We need the main beam of a hand-worked sheet shear's welded frame, 200 a year. It runs the full 1420 mm between two end plates, on legs whose middles stand 43 mm in from each end. A solid blade seat is welded along its outer side, which must lie 45 mm behind the cutting edge; the table plate lies on top. The cut presses down on the edge with up to 2.3 kN anywhere along it, and the blades are set to a gap of only 0.06 mm, so twist matters. Below, the back gauge's mounting faces lie 95 mm under the table plate, with pads between them and the beam. The taps for four M8 threads in those pads run on upward, 72 mm behind the cutting edge and 195, 277, 749 and 831 mm from the near end.

The load hangs outside the beam, so it must resist twist, and a closed section does that with little steel. A 120 × 80 × 4 mm hollow section in S235 is sawn to 1420 mm and welds readily.

The load acts 105 mm from the tube's middle. Half of that torque goes to each end: 2300 × 105 / 2 = 121 N m. Over half the span this turns the tube by about 0.0003 rad, which moves the edge sideways by about 0.014 mm, well inside the blade gap. Bending is easy: 2300 × 1334 / 4 = 767 N m gives about 20 MPa in the tube alone.

Its height of 80 mm leaves 15 mm for the gauge's pads. The four M8 threads run on through the lower wall only.

CAD program (CadQuery, mm):

```python
"""Bed tube. Origin: the middle of its section at the near end. y runs along the tube, z up, and x toward the cutting edge, which lies at x = 105."""

import cadquery as cq

TABLE_L = 1420
BED_W, BED_H, BED_WALL = 120, 80, 4  # EN 10219 hollow section
BED_X = 660
RACK_YS = (236, 790)
WHEEL_X = 700
HOUSING_BOLTS = [(x, y) for x in (-53, 53) for y in (-41, 41)]


def rounded_bar(w, h, r):
    return (
        cq.Workplane("XY")
        .box(w, TABLE_L, h, centered=(True, False, True))
        .edges("|Y")
        .fillet(r)
    )


def hollow_section(w, h, wall):
    return rounded_bar(w, h, 2 * wall).cut(rounded_bar(w - 2 * wall, h - 2 * wall, wall))


threads = (
    cq.Workplane("XY", origin=(0, 0, -BED_H / 2))
    .pushPoints([
        (WHEEL_X + x - BED_X - BED_W / 2, rack + y)
        for rack in RACK_YS
        for x, y in HOUSING_BOLTS[2:]  # two threads of each gauge pad run on through the wall
    ])
    .circle(8 / 2)
    .extrude(BED_WALL)
)

result = hollow_section(BED_W, BED_H, BED_WALL).cut(threads)
```
